A small retainer holds a gear pinion on the end of its shaft. One robot has six such places: two on steering reducers and four in lifting jacks.

- Shafts: 16 or 20 mm, each with an M6 thread in its end. The shaft stops 0.5 mm inside the pinion's face.
- Pinion faces: flat, at least 28 mm across.
- In the jacks a turning sleeve lies 8 mm beyond the pinion's face. Nothing, the screw included, may touch it.
- The screw clamps with about 6 kN. In the jacks this force also holds the bearing rings together.
- The same piece should serve all six places.
- Greased or dry, indoors; 360 a year.

One disc has to bridge both shaft sizes and stay thin. It is 26 mm in diameter: inside the 28 mm pinion face, yet 3 mm wider all round than the larger shaft.

On that 20 mm shaft it bears on a ring of about 200 mm², less the keyway, so 6 kN presses with 30 MPa. S355 plate takes that easily.

The 8 mm in front of the sleeve rules out a raised screw head. The disc is 5 mm thick and countersunk for a flat-head M6. The cone is 3.4 mm deep and leaves 1.6 mm of plain hole under it. The head ends flush, and 3 mm stays free to the sleeve.

Because the shaft ends 0.5 mm inside the pinion, the disc presses on the pinion and never bottoms on the shaft. Laser cutting, countersinking and zinc plating finish it.

The part in CadQuery (millimetres):

```python
"""Shaft washer. Holds a pinion on its shaft."""

import cadquery as cq

WASHER = (26, 5)
CLEAR = {3: 3.4, 4: 4.5, 5: 5.5, 6: 6.6, 8: 9, 10: 11, 12: 13.5, 16: 17.5}
SUNK = 2.24  # ISO 10642 head, in diameters

size = 6

result = (
    cq.Workplane("XY")
    .circle(WASHER[0] / 2)
    .extrude(WASHER[1])
    .faces(">Z")
    .workplane()
    .cskHole(CLEAR[size], SUNK * size, 90)
)
```
